- Front wedge of a small combat robot: it gets under opponents and carries the robot's nose when a 150 g opponent is lifted ahead of it. Then up to 3 N rests on its edge.
- Datum: floor z 0, wheel axle y 0 (rearward plus), middle x 0; mm.
- Two seats on the hull, 6 wide at x ±26.3, slope at 45° through y −34.2, z 12.4; each takes an M2 screw square to the slope.
- The hull's front wall is at y −28.
- Band hooks stand out from it to y −31.7 at x ±13.5, z 12, with heads 4.4 across. The bands rise outward from them to x ±18.2, z 22.
- Grabbing hands swing past in front: stay behind y −55 and within x ±50.
- The top of the front edge may be 1 mm above the floor at most.
- Rammed at 0.75 m/s on painted board; 120 a year.

The seats slope at 45°, so the whole face does. That angle also prints upright without supports, and the piece stands on its own lip and cheeks. PETG gives before it cracks in a ram.

The lip is 0.4 mm thick and lies 49 mm ahead of the axle. The face behind it is 2 mm thick, with the screws square through it. At the sides the wedge falls away in two sloping facets, 1.4 mm thick, so an opponent at the corner meets a ramp too. Behind these skins the piece is hollow, for weight.

The top edge, 18 mm up, steps down in the middle. A notch 46 mm wide clears the slanting bands, and a deeper one, 32 mm wide, clears the hooks. Both screws sit outside the notches, where the face keeps its height.

The part in build123d (millimetres):

```python
"""Plow."""

from build123d import *

SIDES = (-1, 1)
WALL = 1.4
PLAY = 0.3
M2_CLEAR = 2.3
LIP_T = 0.4
PLOW_LIP_Y, PLOW_HALF, PLOW_H, PLOW_T, PLOW_TOP_HALF, PLOW_SIDE_H, PLOW_CORNER = -49, 43.5, 18, 2, 30.5, 8.5, 1
PLOW_NOTCHES = ((23.2, 14.8), (15.9, 12.6))  # half width, floor
PLOW_SCREW = (26.3, 13.8)
CUT = Mode.SUBTRACT
SIDE_VIEW = Plane.YZ  # sketch in y and z, extrude along x
RIGHT = (1, 0, 0)


def prism(plane, outline, start, end, mode=Mode.ADD, corner=0):
    """An outline on a plane, extruded from one offset to another."""
    with BuildSketch(plane.offset(start)) as profile:
        Polygon(*outline, align=None)
        if corner:
            fillet(profile.vertices(), corner)
    extrude(profile.sketch, end - start, dir=plane.z_dir, mode=mode)


def block(xs, ys, zs, mode=Mode.ADD):
    """A box between two values on each axis."""
    with Locations((sum(xs) / 2, sum(ys) / 2, sum(zs) / 2)):
        Box(*(abs(b - a) for a, b in (xs, ys, zs)), mode=mode)


def peg(at, way, d, length, mode=Mode.ADD):
    """A cylinder from a point along a direction."""
    with Locations(Plane(at, z_dir=way)):
        Cylinder(d / 2, length, align=(Align.CENTER, Align.CENTER, Align.MIN), mode=mode)


def hole(at, way, d, depth, lead_in=0):
    """A hole from a point along a direction, with a chamfer at its mouth."""
    peg(at, way, d, depth, CUT)
    if lead_in:
        with Locations(Plane(at, z_dir=way)):
            Cone(d / 2 + lead_in, d / 2, lead_in, align=(Align.CENTER, Align.CENTER, Align.MIN), mode=CUT)


def about(middle, size):
    return middle - size / 2, middle + size / 2


def both_sides(half):
    """A symmetric outline from its right half."""
    return [*half, *((-a, b) for a, b in reversed(half) if a)]


def plow_face(behind=0):
    """The plow's face at the height of its screws."""
    return Plane((0, PLOW_LIP_Y + PLOW_SCREW[1] - LIP_T, PLOW_SCREW[1]), x_dir=RIGHT, z_dir=(0, -1, 1)).offset(-behind)


back = PLOW_LIP_Y + PLOW_H - LIP_T + PLOW_T
corners = Vector(PLOW_TOP_HALF, back - PLOW_T, PLOW_H), Vector(PLOW_HALF, PLOW_LIP_Y, LIP_T), Vector(PLOW_HALF, back - PLOW_T, PLOW_SIDE_H)

def hip(side, under=0):
    a, b, c = (Vector(side * p.X, p.Y, p.Z) for p in corners)
    return Plane(a, z_dir=(b - a).cross(c - a) * side).offset(-under)

with BuildPart() as plow:
    prism(SIDE_VIEW, [(PLOW_LIP_Y, 0), (back, 0), (back, PLOW_H), (back - PLOW_T, PLOW_H), (PLOW_LIP_Y, LIP_T)], -PLOW_HALF, PLOW_HALF)
    for side in SIDES:
        split(bisect_by=hip(side), keep=Keep.BOTTOM)
    prism(Plane.XY, both_sides([(PLOW_HALF, PLOW_LIP_Y), (PLOW_HALF, 0)]), 0, PLOW_H, Mode.INTERSECT, PLOW_CORNER)
    with BuildPart(mode=CUT):
        block(about(0, 2 * (PLOW_HALF - PLOW_T)), (PLOW_LIP_Y, back), (0, PLOW_H))
        for plane in (plow_face(PLOW_T), hip(-1, WALL), hip(1, WALL)):
            split(bisect_by=plane, keep=Keep.BOTTOM)
    for half, floor in PLOW_NOTCHES:
        block((-half, half), (PLOW_LIP_Y, back), (floor, PLOW_H), CUT)
        block((-half, half), (PLOW_LIP_Y + floor + PLOW_T - LIP_T, back), (0, floor), CUT)
    for side in SIDES:
        hole(plow_face().from_local_coords((side * PLOW_SCREW[0], 0, 0)), -plow_face().z_dir, M2_CLEAR, PLOW_T + PLAY)

result = plow.part
```
